- Two of these stand on a toy robot's roof. They make it look like a robot, hold the roof down, and stop the solar panels from tipping too far forward.
- Datum: the roof's top, at the rear face of a lug on the robot's face plate.
- Lug: 9 mm wide, 7.3 mm high, with a 2.2 mm hole 3.8 mm up. A tapping screw, 2 mm thick, enters from the front and reaches 3 mm past the lug's rear face.
- Solar panel: turns about a line 21 mm behind the datum and 2.6 mm up; its front face lies 5.4 mm ahead of that line. It should stop within 20° past upright.
- Load: a 3 N finger push at the top, either way, or 3.5 N forward from the panel.
- 40,000 a year.

The part needs a broad head, a narrow stem and one hole, which is a flat shape: laser-cut 3 mm plywood.

The stem is 9 mm wide, like the lug, and ends in a square foot. Standing flat on the roof, the foot keeps the antenna upright on a single screw and traps the roof below it. The pilot hole is 1.5 mm, 3.8 mm up, for the 2 mm screw, whose 3 mm of reach just fills the sheet.

The round head is 18.5 mm across with its centre 36.6 mm up, so the top stands at 45.9 mm. A panel tipped forward meets it 16° past upright.

A 3 N push backward at the top bends the stem most at the screw hole: 3 × 42 = 126 N mm on 7.5 × 3 mm of wood, or 11 MPa. Plywood bears about 30 along the grain of its outer plies, but 3 mm sheet only about 10 across it, so the antennas must be cut with that grain running up the stem. The screw's hold in 3 mm of wood is to be tested.

CAD program (FreeCAD, mm):

```python
"""Antenna. Its flat foot stands on the roof, which keeps it upright and locks the roof under the screw."""

import FreeCAD as App
import Part
from FreeCAD import Vector

T = 3
LUG_W = 9
LUG_SCREW_RISE = 3.8
ANTENNA_D = 18.5
ANTENNA_RISE = 36.6  # to the middle of its head
SCREW_PILOT = 1.5

lug = Part.makeBox(LUG_W, ANTENNA_RISE, T, Vector(-LUG_W / 2, 0, 0))
head = Part.makeCylinder(ANTENNA_D / 2, T, Vector(0, ANTENNA_RISE, 0))
screw_hole = Part.makeCylinder(SCREW_PILOT / 2, T + 2, Vector(0, LUG_SCREW_RISE, -1))
antenna = lug.fuse(head).cut(screw_hole).removeSplitter()

result = antenna
Part.show(result)
```
